Bed of a 500 mm ball screw stage for vacuum, −30 to +70 °C; 200 a year. X runs from the motor end, Y from the centreline. A chamber plate shuts the underside.
- Chamber plate: M4 screws from above, X71–671 at 50 pitch, Y±23.5.
- Hardened stainless rail: 24 wide, X61–681, located by its +Y side; M4 at 40 pitch from X71. Its blocks pass 3 above the seat.
- Housing, X0–58: M5 at X17 and X50, Y±22.5; 4 mm dowels at (7,−24), (51,12); vent riser at (33,−15).
- End support: M5 at X688.5, Y±23; 850 N along X, 27.5 up.
- Switch brackets: M2.5 pairs 12 apart at X106.5 and X640, Y−23.1, a 4.8 mm lead socket between.
- Motor end: two Micro-D 9 sockets, Y±11, 4.4 above the underside.
- Lead straps: M3 at Y−8, X106.5, X146–546 at 100 pitch, X640.

The rail decides the material. Grade 420 stainless expands much as it does, so the bolted pair stays straight from cold to hot. I start from flat bar, rough both sides, relieve it, then mill and grind, because rail, housing and support need one plane.

The plate is 695 x 60 x 10 mm. Counterbores 6 deep sink the M4 heads and leave 4 mm under them. A shoulder 2.5 high locates the rail's +Y side and stays 0.5 under the blocks.

All wiring lies in the open underside, so a finished harness is laid in without threading: a pocket 8 deep behind the two sockets, and a channel 6 wide and 4.5 deep with a branch to each switch. The 2 mm left over the pocket is covered by the housing. Recesses 2.8 deep keep the straps off the chamber plate. Two shallow grooves vent the dowel holes, which the plate would otherwise shut.

The part in CadQuery (millimetres):

```python
"""Base."""

from math import radians, tan
import cadquery as cq

CLEAR = {2.5: 2.9, 3: 3.4, 4: 4.5, 5: 5.5}
DRILL_POINT = 140
EDGE = 0.3  # chamfer on edges that a hand meets
DOWEL_PRESS = 3.98
VENT_GROOVE_DEPTH = 0.5  # grooves that vent what a joint face would shut in
WIDTH, BASE_L, BASE_T = 60, 695, 10
AXIS_H = 27.5  # screw above the base's top
AXIS_Z = BASE_T + AXIS_H
MOUNT_X, MOUNT_PITCH, MOUNT_COUNT, MOUNT_Y = 71, 50, 13, 23.5
MOUNT_CBORE, MOUNT_CBORE_DEPTH = 8.5, 6  # for ISO 4762 M4
SHOULDER_W, SHOULDER_H = 4, 2.5  # the rail's datum, along its +Y side
CHANNEL_X, CHANNEL_Y, CHANNEL_W, CHANNEL_DEPTH = 24, -15, 6, 4.5  # lead channel in the underside
WIRING_X, WIRING_W, WIRING_H, WIRING_R = (10, 30), 36, 8, 4.2  # wiring pocket in the underside
DOWEL_VENT_L = 24  # grooves in the underside, as wide as the channel
CLIP_X, CLIP_PITCH, CLIP_COUNT, CLIP_Y = 146, 100, 5, -8  # and one more under each switch's socket
CLIP_W = 7
CLIP_PLAY = 0.25
CLIP_RECESS = 2.8
JACKPOST_PITCH = 14.35
JACKPOST_DEPTH = 5
JACK_D = 2.18
JACK_DRILL = 1.8
JACK_DRILL_DEPTH = 6.5
MAIN_SOCKET_Y, MOTOR_SOCKET_Y, SOCKET_Z = -11, 11, 4.4
SOCKET_SLOT_W = 10.5  # open to the underside and as deep as the wiring pocket, so that the harness is laid in whole
RAIL_W = 24
RAIL_PITCH = 40
RAIL_HOLES = 16
RAIL_END = 10
RAIL_X = MOUNT_X - RAIL_END
RAIL_L = (RAIL_HOLES - 1) * RAIL_PITCH + 2 * RAIL_END
HOLD_X = (17, 50)
HOLD_Y = 22.5
DOWEL_POINTS = [(7, -24), (51, 12)]
VENT_X = 33
RISER_D = CLEAR[4]
SUPPORT_T = 11
SUPPORT_Y = 23
SUPPORT_FACE = 683
SUPPORT_X = SUPPORT_FACE + SUPPORT_T / 2
SWITCH_X = (106.5, 640)
FOOT_Y = 6.9
FOOT_HOLES = 12
FOOT_SCREW = 2.5
CLIP_SPAN = CLIP_Y + WIDTH / 2 - FOOT_Y
TWIN_HOLE = 5
MOUNT_POINTS = [(MOUNT_X + i * MOUNT_PITCH, s * MOUNT_Y) for s in (-1, 1) for i in range(MOUNT_COUNT)]
RAIL_POINTS = [(MOUNT_X + i * RAIL_PITCH, 0) for i in range(RAIL_HOLES)]
HOLD_POINTS = [(x, s * HOLD_Y) for x in HOLD_X for s in (-1, 1)]
SUPPORT_POINTS = [(SUPPORT_X, s * SUPPORT_Y) for s in (-1, 1)]
DROP_POINTS = [(x, FOOT_Y - WIDTH / 2) for x in SWITCH_X]
FOOT_POINTS = [(x + s * FOOT_HOLES / 2, y) for x, y in DROP_POINTS for s in (-1, 1)]
CLIP_POINTS = [(x, CLIP_Y) for x in (SWITCH_X[0], *(CLIP_X + i * CLIP_PITCH for i in range(CLIP_COUNT)), SWITCH_X[1])]
RISER_POINT = (VENT_X, CHANNEL_Y)
JACKPOST_POINTS = [(s * JACKPOST_PITCH / 2, 0) for s in (-1, 1)]


def facing_motor(x, z=AXIS_Z, y=0):
    return cq.Plane(origin=(x, y, z), xDir=(0, -1, 0), normal=(-1, 0, 0))


def blind_hole(d, depth, drill, drill_depth):
    """A tapped or reamed hole, and below it the end of the hole that was drilled first."""
    r = drill / 2
    outline = [(0, 0), (d / 2, 0), (d / 2, -depth), (r, -depth), (r, -drill_depth), (0, -drill_depth - r / tan(radians(DRILL_POINT / 2)))]
    return cq.Workplane("XZ").polyline(outline).close().revolve(360, (0, 0, 0), (0, 1, 0)).val()


base = (
    cq.Workplane("XY")
    .box(BASE_L, WIDTH, BASE_T, centered=(False, True, False))
    .faces("|Z")
    .edges()
    .chamfer(EDGE)
)

# The rail lies on the ground top, against this shoulder
shoulder = cq.Workplane("XY").box(RAIL_L, SHOULDER_W, SHOULDER_H, centered=False)
base = base.union(shoulder.translate((RAIL_X, RAIL_W / 2, BASE_T)))

# Wiring pocket, and a slot from it to each Micro-D socket
wiring_middle = sum(WIRING_X) / 2
wiring = (
    cq.Workplane("XY")
    .pushPoints([(wiring_middle, 0)])
    .rect(WIRING_X[1] - WIRING_X[0], WIRING_W)
    .extrude(WIRING_H)
    .edges("|Z")
    .fillet(WIRING_R)
)
socket_slots = (
    cq.Workplane("XY")
    .pushPoints([(wiring_middle / 2, MAIN_SOCKET_Y), (wiring_middle / 2, MOTOR_SOCKET_Y)])
    .rect(wiring_middle, SOCKET_SLOT_W)
    .extrude(WIRING_H)
)
base = base.cut(wiring.union(socket_slots))
jack_hole = blind_hole(JACK_D, JACKPOST_DEPTH, JACK_DRILL, JACK_DRILL_DEPTH)
for socket_y in (MAIN_SOCKET_Y, MOTOR_SOCKET_Y):
    base = base.cut(
        cq.Workplane(facing_motor(0, SOCKET_Z, socket_y))
        .pushPoints(JACKPOST_POINTS)
        .eachpoint(lambda loc: jack_hole.moved(loc), True)
    )

# Lead channel with a branch to each switch, and the clips' recesses
channel = (
    cq.Workplane("XY")
    .pushPoints([((CHANNEL_X + SWITCH_X[1]) / 2, CHANNEL_Y)])
    .slot2D(SWITCH_X[1] - CHANNEL_X + CHANNEL_W, CHANNEL_W)
    .extrude(CHANNEL_DEPTH)
)
branches = (
    cq.Workplane("XY")
    .pushPoints([(x, (y + CHANNEL_Y) / 2) for x, y in DROP_POINTS])
    .slot2D(CHANNEL_Y - DROP_POINTS[0][1] + CHANNEL_W, CHANNEL_W, 90)
    .extrude(CHANNEL_DEPTH)
)
clip_slot_w = CLIP_W + 2 * CLIP_PLAY
clip_recesses = (
    cq.Workplane("XY")
    .pushPoints([(x, y - CLIP_SPAN / 2) for x, y in CLIP_POINTS])
    .slot2D(CLIP_SPAN + clip_slot_w, clip_slot_w, 90)
    .extrude(CLIP_RECESS)
)
base = base.cut(channel.union(branches)).cut(clip_recesses)

# The chamber plate shuts the holes from below: the screws in them are vented, and a groove vents each dowel
dowel_vents = (
    cq.Workplane("XY")
    .pushPoints([(x - DOWEL_VENT_L / 2, y) for x, y in DOWEL_POINTS])
    .slot2D(DOWEL_VENT_L + CHANNEL_W, CHANNEL_W)
    .extrude(VENT_GROOVE_DEPTH)
)
base = base.cut(dowel_vents)

base = (
    base.copyWorkplane(cq.Workplane("XY", origin=(0, 0, BASE_T)))
    .pushPoints(MOUNT_POINTS)
    .cboreHole(CLEAR[4], MOUNT_CBORE, MOUNT_CBORE_DEPTH)
    .pushPoints(DOWEL_POINTS)
    .cskHole(DOWEL_PRESS, DOWEL_PRESS + 2 * EDGE, 90)
)
for points, d in ((RAIL_POINTS, 4), (HOLD_POINTS + SUPPORT_POINTS, 5), (FOOT_POINTS, FOOT_SCREW), (CLIP_POINTS, 3),
                  ([RISER_POINT], RISER_D), (DROP_POINTS, TWIN_HOLE)):
    base = base.pushPoints(points).hole(d)

result = base
```
